This piece reinforces each corner of a tracked robot's hull; 40 a year, half of them mirrored.

Origin: the pivot axis, on the hull side's outer face; x toward the hull's nearer end, called forward here, y up. A 90 mm housing nose stands out 11, its lock nut 21. A gear starts at 22. At y = 92 a 20 × 37 × 9 bearing sits against the hull side and must be held there; a 26 mm hub passes through to it. The hull side has M6 threads for this piece at (-62, 128), (-88, 100), (-101, 64), (-92, -30), (-55, -68) and (40, 128).

Outside, a gear case needs M5 threads at (±72, 0), (±36, -62.5) and (±54, 59), and 5 mm pins at (±62.5, -36). Inside, three bumper blocks, 22 × 44, centre on (97, 101), (107, 38) and (101, -16), turned 27°, 0° and -22°. Each has six M4 threads at ±5 and 0, ±15.

One M10 lifting eye points up at x = 65, another forward at y = 38; each may pull 2.3 kN. Outdoor use, wet.

Two hands are asked for, and I want one piece. So every seat is cut from both faces, and the plate is simply turned over.

It is 6061-T6, 20 mm thick, laser-cut, with seats bored on the mill. That thickness leaves 2 mm to the gear and 5 mm of metal on each side of the M10 threads, which are tapped into the top and front edges.

The 90 mm bore goes right through and centres on the housing. At y = 92 each face has a 37 mm seat, 9.2 deep. The 1.6 mm rib left between them traps the bearing against the hull side with 0.2 mm of play, and its 32 mm hole passes the hub.

Six M6 screws round the edge hold the plate to the hull. The outline, about 252 × 241 mm, reaches forward to x = 139 to cover the three bumper blocks.

The part in CadQuery (millimetres):

```python
"""Cheek. From the pivot axis, x toward the hull's nearer end, y up; z = 0 is the plate's middle plane, 10 outside the hull side's face. It fits either hand."""

import cadquery as cq

METRIC = {4: (0.7, 4.5), 6: (1, 6.6), 10: (1.5, 11)}  # pitch, clearance hole
LEAD_IN = 0.5
SLIP = 0.02
BEARINGS = {"61904": (20, 37, 9)}  # ISO 15: bore, outside, width
SEATS = {code: round(outside + SLIP, 2) for code, (_, outside, _) in BEARINGS.items()}
DOWEL_TIGHT = {5: 4.98}
CHEEK_T = 20
CHEEK_TOP, CHEEK_NOSE = 155, 139
CHEEK = [(90, CHEEK_TOP, 14), (-113, CHEEK_TOP, 112), (-113, -86, 100), (62, -86, 30), (110, -60, 20),
         (CHEEK_NOSE, 12, 10), (CHEEK_NOSE, 62, 10)]  # corners with their radii
CHEEK_SCREWS = [(-62, 128), (-88, 100), (-101, 64), (-92, -30), (-55, -68), (40, 128)]
TOP_EYE_X = 65
NOSE_EYE_Y = 38
BUMPERS = [(97, 101, 27), (107, NOSE_EYE_Y, 0), (101, -16, -22)]  # middle of each bumper block, and its turn
BLOCK_END_SCREWS = [(x, y) for x in (-5, 5) for y in (-15, 0, 15)]
MODULE = 2
PINION_TEETH = 28
GEAR_TEETH = 64
COUNTER_Y = MODULE * (PINION_TEETH + GEAR_TEETH) / 2
COUNTER_HOLE = 32
HOUSING_SPIGOT = 90
CASE_SCREWS = [(s * x, y) for x, y in ((72, 0), (36, -62.5), (54, 59)) for s in (1, -1)]
CASE_DOWELS = [(s * 62.5, -36) for s in (1, -1)]  # centre the gear case
UP = (0, 0, 1)
DOWN = (0, 0, -1)


def drilled(body, plane, points, d, depth=None):
    """Holes down from a plane, right through if no depth is given."""
    return body.copyWorkplane(cq.Workplane(plane)).pushPoints(points).hole(d, depth)


def tapped(body, plane, m, depth):
    """A blind thread at its major diameter, with its tap drill 2.5 pitches deeper."""
    pitch = METRIC[m][0]
    body = drilled(body, plane, [(0, 0)], m, depth)
    return drilled(body, plane, [(0, 0)], round(m - pitch + 0.01, 1), depth + 2.5 * pitch)


EYE_PLACES = [cq.Plane((TOP_EYE_X, CHEEK_TOP, 0), (1, 0, 0), (0, 1, 0)),
              cq.Plane((CHEEK_NOSE, NOSE_EYE_Y, 0), (0, 1, 0), (1, 0, 0))]

top = CHEEK_T / 2
face = cq.Plane((0, 0, top), (1, 0, 0), UP)

cheek = (
    cq.Workplane("XY", origin=(0, 0, -top))
    .polyline([(x, y) for x, y, _ in CHEEK])
    .close()
    .extrude(CHEEK_T)
)
for x, y, r in CHEEK:
    cheek = cheek.edges(cq.selectors.NearestToPointSelector((x, y, 0))).fillet(r)

cheek = drilled(cheek, face, [(0, 0)], HOUSING_SPIGOT)
cheek = drilled(cheek, face, [(0, COUNTER_Y)], COUNTER_HOLE)  # the rib traps the countershaft's bearing against the hull side
for z, way in ((top, UP), (-top, DOWN)):
    seat = cq.Plane((0, COUNTER_Y, z), (1, 0, 0), way)
    cheek = drilled(cheek, seat, [(0, 0)], SEATS["61904"], BEARINGS["61904"][2] + 0.2)

# 90 degree lead-ins on the spigot's hole and the bearing seats
cheek = cheek.faces(">Z or <Z").edges("%CIRCLE").filter(lambda e: e.IsClosed()).chamfer(LEAD_IN)

cheek = drilled(cheek, face, CHEEK_SCREWS, METRIC[6][1])
for x, y, turn in BUMPERS:
    block = cq.Plane((x, y, top), (1, 0, 0), UP).rotated((0, 0, turn))
    cheek = drilled(cheek, block, BLOCK_END_SCREWS, METRIC[4][1])
cheek = drilled(cheek, face, CASE_SCREWS, 5)  # M5 threads at their major diameter
cheek = drilled(cheek, face, CASE_DOWELS, DOWEL_TIGHT[5])
for eye in EYE_PLACES:
    cheek = tapped(cheek, eye, 10, 17.5)

result = cheek
```
